- Top member of a glazed sash. The same profile must also serve as its two stiles, where stays are fixed with ST4.2 screws on a face at u = 29, at y = 10.3 to 13.
- Datum: u down from the window's top outline, y outward from the sash's room face.
- Stiles: 45° mitres, 600 over the outline's points; cleats 4.6 × 21.5 with 36 mm legs, each notched on its outer side for a crimp: a 6 mm ramp that falls to 1 mm below the hollow's wall and ends 24 mm from the hollow's outer corner.
- Bead: removable, front flush at y = 0, resting at u = 41. Its 1.4 mm foot spans y = 1.6 to 8.5 with its underside at u = 40.3.
- Glass: y = 12.5 to 16.5, edge at u = 46.5, sight line u = 62; tape behind it needs a 2 mm gap.
- Frame seals: one presses on y = 0 at u = 36 to 41, one on a face at y = 23.5, u = 14 to 18.
- Frame head: drip lip with its underside at u = 6.5; its outer edge, at y = 30.5 to 32, turns down to u = 9.
- About 50 N of wind, spread along it.
- Coated white before assembly; 30,000 windows a year, one top rail each.

Sharing one profile with the stiles saves a die, so the section is set by the harder job. It is extruded 6063-T6, mitred, powder coated and crimped.

A box of 1.5 and 2 mm walls leaves a 5 × 22 mm hollow for the cleats. A rib brings the wall to 4.5 mm at u = 29, about three turns of an ST4.2 thread. In the top rail itself the rib does nothing.

The bead is held by two shapes on the rebate's floor. A ridge 1 mm high at the front catches the heel of its foot by 0.7 mm, and a hook at the back reaches over the toe. The hook leaves 0.4 mm above the foot, which the coat largely fills.

A 2 mm ledge backs the glass. The outer flange runs up to u = 9, which covers the outer seal and stays 2.5 mm below the drip lip's underside and 5.5 mm behind its turned-down edge.

The part in OpenSCAD (millimetres):

```openscad
// Top rail, drawn upside down: z is the brief's u, and the sash's room face (the brief's y = 0) lies at y = 26.

$fn = 96;
eps = 0.01;

WIDTH = 600;
SIDES = [-1, 1];
WALL = 1.5;
THICK_WALL = 2;
CORNER_R = 0.4;
LAND_T = 4.5;  // the rib that takes a screw's thread
LAND_W = 10;
FACE_Y = 18;
REBATE_U = 16;
GROOVE_H = 3;
SEAL_GAP = 3;
INNER_SEAL_Y = FACE_Y + THICK_WALL;  // y of the floor of the groove that holds the frame's inner seal
SASH_Y = INNER_SEAL_Y + GROOVE_H + SEAL_GAP;
SASH_DEPTH = 25;
STACK = 13;  // height of a stay
SASH_U = REBATE_U + STACK;
SASH_LAND_Y = 37.5;
FLOOR_U = 40;
FLANGE_U = 9;
SIGHT_U = 62;
BEAD_U = 41;
BEAD_DEPTH = 10;
BEAD_WALL = 1.4;
BARB = 0.7;
HOOK_L = 3.5;
HOOK_PLAY = 0.4;
GLASS_T = 4;
GASKET_GAP = 2.5;
TAPE_GAP = 2;
GLASS_Y = SASH_Y + BEAD_DEPTH + GASKET_GAP;
LEDGE_Y = GLASS_Y + GLASS_T + TAPE_GAP;
CRIMP_AT = 24;
CRIMP_L = 6;
CRIMP_W = 6;
CRIMP_DEPTH = 1;
SASH_CRIMP_Y = 46;
SASH_HOLLOW_U = SASH_U + LAND_T;

out = SASH_Y + SASH_DEPTH;
box = SASH_HOLLOW_U - THICK_WALL;
ridge = SASH_Y + BEAD_DEPTH - 1;
hook = BEAD_U - BARB + BEAD_WALL + HOOK_PLAY;

outline = [
    [SASH_Y, box],
    // land for the stay's screws, used in the stiles
    [SASH_LAND_Y - LAND_W / 2, box],
    [SASH_LAND_Y - LAND_W / 2, SASH_U],
    [SASH_LAND_Y + LAND_W / 2, SASH_U],
    [SASH_LAND_Y + LAND_W / 2, box],
    // sealing flange
    [out - WALL, box],
    [out - WALL, FLANGE_U],
    [out, FLANGE_U],
    [out, FLOOR_U],
    // glass ledge
    [LEDGE_Y + THICK_WALL, FLOOR_U],
    [LEDGE_Y + THICK_WALL, SIGHT_U],
    [LEDGE_Y, SIGHT_U],
    [LEDGE_Y, FLOOR_U],
    // ridge and hook for the bead
    [ridge + WALL, FLOOR_U],
    [ridge + WALL, hook + BEAD_WALL],
    [ridge + WALL - HOOK_L, hook + BEAD_WALL],
    [ridge + WALL - HOOK_L, hook],
    [ridge, hook],
    [ridge, FLOOR_U],
    [SASH_Y + WALL, FLOOR_U],
    [SASH_Y + WALL, BEAD_U],
    [SASH_Y, BEAD_U],
];
hollow = [
    [SASH_Y + WALL, SASH_HOLLOW_U],
    [out - WALL, SASH_HOLLOW_U],
    [out - WALL, FLOOR_U - WALL],
    [SASH_Y + WALL, FLOOR_U - WALL],
];

module section() {
    // inner corners, then outer corners
    offset(r = -CORNER_R) offset(delta = CORNER_R)
        offset(r = CORNER_R) offset(delta = -CORNER_R)
            difference() {
                polygon(outline);
                polygon(hollow);
            }
}

// The 45 degree cuts through the corners of the window's outline
module mitres() {
    translate([0, 2 * out, 0])
        rotate([90, 0, 0])
            linear_extrude(height = 2 * out)
                polygon([[-WIDTH / 2, 0], [WIDTH / 2, 0], [0, WIDTH / 2]]);
}

module member() {
    intersection() {
        rotate([90, 0, 90])
            linear_extrude(height = WIDTH, center = true)
                section();
        mitres();
    }
}

module lug(end, level) {
    tip = end * (WIDTH / 2 - SASH_HOLLOW_U - CRIMP_AT);
    translate([0, SASH_CRIMP_Y, 0])
        rotate([90, 0, 0])
            linear_extrude(height = CRIMP_W, center = true)
                polygon([
                    [tip + end * CRIMP_L, level - eps],
                    [tip + end * CRIMP_L, level],
                    [tip, level + CRIMP_DEPTH],
                    [tip, level - eps],
                ]);
}

// Drives a lug of the hollow's outer wall into the cleat's notch at each end
difference() {
    union() {
        member();
        for (end = SIDES) lug(end, SASH_HOLLOW_U);
    }
    for (end = SIDES) lug(end, SASH_HOLLOW_U - THICK_WALL);
}
```
